- Lower starboard member of the open guard that keeps pool walls off a model submarine's clear bow dome.
- Datum: hull axis, x aft from the bow collar's front face, y starboard, z up.
- Rear end: lies on the collar, a cylinder 170 mm across, under a radial M2.5 screw at x 18, 21 degrees to starboard of the keel.
- Front end: joins the underside of a level hoop of 3 mm wire, bent to 86.5 mm radius about x -3 in the plane z 0, at y 31.
- On the way a 3 mm wire stay reaches it from starboard at x -56.
- Keep clear of the dome, 130 mm across with its tip at x -63, and of its ring, 155 mm across and reaching to x -6.
- Slow knocks in fresh water; the owner should be able to bend it straight again.
- One is made.

Knocks should bend this part, not crack it, so it is 3 mm stainless wire like the hoop and the stay that it is welded to. It lies in one upright plane at y 31. The hoop's circle leaves √(86.5² - 31²) = 80.8 mm there, and that is the bending radius, so the rib meets the hoop without a twist. The bend stops at 88.9 degrees: the end is then 80.8·sin 1.1° = 1.55 mm under the hoop's centre line and butts on its wire.

Behind the bend the wire runs straight aft. Its last 8 mm are hammered to 1.2 mm thick and 5.9 wide, turned 21 degrees to lie flat on the collar, and pierced 2.7 mm for the screw. That needs no separate lug. The wire passes the dome's ring with 7.5 mm to spare. Paint goes on after welding.

The model, in build123d:

```python
"""Starboard guard rib."""

from math import cos, radians, sin
from build123d import *

HULL_R = 85
WIRE_D, GUARD_X, FOOT_X, FOOT_L, FOOT_HOLE_X = 3, -3, 22, 8, 18
FOOT_T, FOOT_W, FOOT_TAPER, FOOT_HOLE_D = 0.4 * WIRE_D, 1.96 * WIRE_D, 1.2 * WIRE_D, 2.7
GUARD_R = HULL_R + WIRE_D / 2
RIB_LEAN, RIB_SWEEP = 21, 88.9
RIB_Y, RIB_R = GUARD_R * sin(radians(RIB_LEAN)), GUARD_R * cos(radians(RIB_LEAN))
UP = (Align.CENTER, Align.CENTER, Align.MIN)


def dial(r, angle):
    """The point (y, z) at a clock angle."""
    return r * sin(radians(angle)), r * cos(radians(angle))


def drilled(at, along, d, depth, **more):
    return dict(at=tuple(at), along=tuple(along), d=d, depth=depth, **more)


def drill(holes):
    """Cuts a list of holes into the part that is being built."""
    for hole in holes:
        with Locations(Plane(hole["at"], z_dir=hole["along"])):
            Cylinder(hole.get("ream", hole["d"]) / 2, hole["depth"], align=UP, mode=Mode.SUBTRACT)
            if "tap" in hole:
                Cylinder(hole["tap"] / 2, hole["tap_depth"], align=UP, mode=Mode.SUBTRACT)
            if "countersink" in hole:
                Cone(hole["countersink"] / 2, 0, hole["countersink"] / 2, align=UP, mode=Mode.SUBTRACT)


def make_guard_foot():
    """A wire's end, hammered flat toward -Y and pierced; it runs from z = 0 to the first bend."""
    flat_y = (FOOT_T - WIRE_D) / 2
    with BuildPart() as foot:
        with BuildSketch():
            with Locations((0, flat_y)):
                Rectangle(FOOT_W, FOOT_T)
        extrude(amount=FOOT_L)
        with BuildSketch(Plane.XY.offset(FOOT_L)):
            with Locations((0, flat_y)):
                Rectangle(FOOT_W, FOOT_T)
        with BuildSketch(Plane.XY.offset(FOOT_L + FOOT_TAPER)):
            Circle(WIRE_D / 2)
        loft()
        with Locations((0, 0, FOOT_L + FOOT_TAPER)):
            Cylinder(WIRE_D / 2, FOOT_X - GUARD_X - FOOT_L - FOOT_TAPER, align=UP)
        drill([drilled((0, WIRE_D, FOOT_X - FOOT_HOLE_X), (0, -1, 0), FOOT_HOLE_D, 2 * WIRE_D)])
    return foot.part


def foot_plane(angle):
    y, z = dial(GUARD_R, angle)
    return Plane((FOOT_X, y, z), x_dir=(0, -z, y), z_dir=(-1, 0, 0))


side = 1

foot = make_guard_foot()
with BuildPart() as rib:
    with BuildSketch(Plane.YZ.offset(GUARD_X)):
        with Locations((side * RIB_Y, -RIB_R)):
            Circle(WIRE_D / 2)
    revolve(axis=Axis((GUARD_X, 0, 0), (0, 1, 0)), revolution_arc=RIB_SWEEP)
    with Locations(foot_plane(180 - side * RIB_LEAN)):
        add(foot)

result = rib.part
```
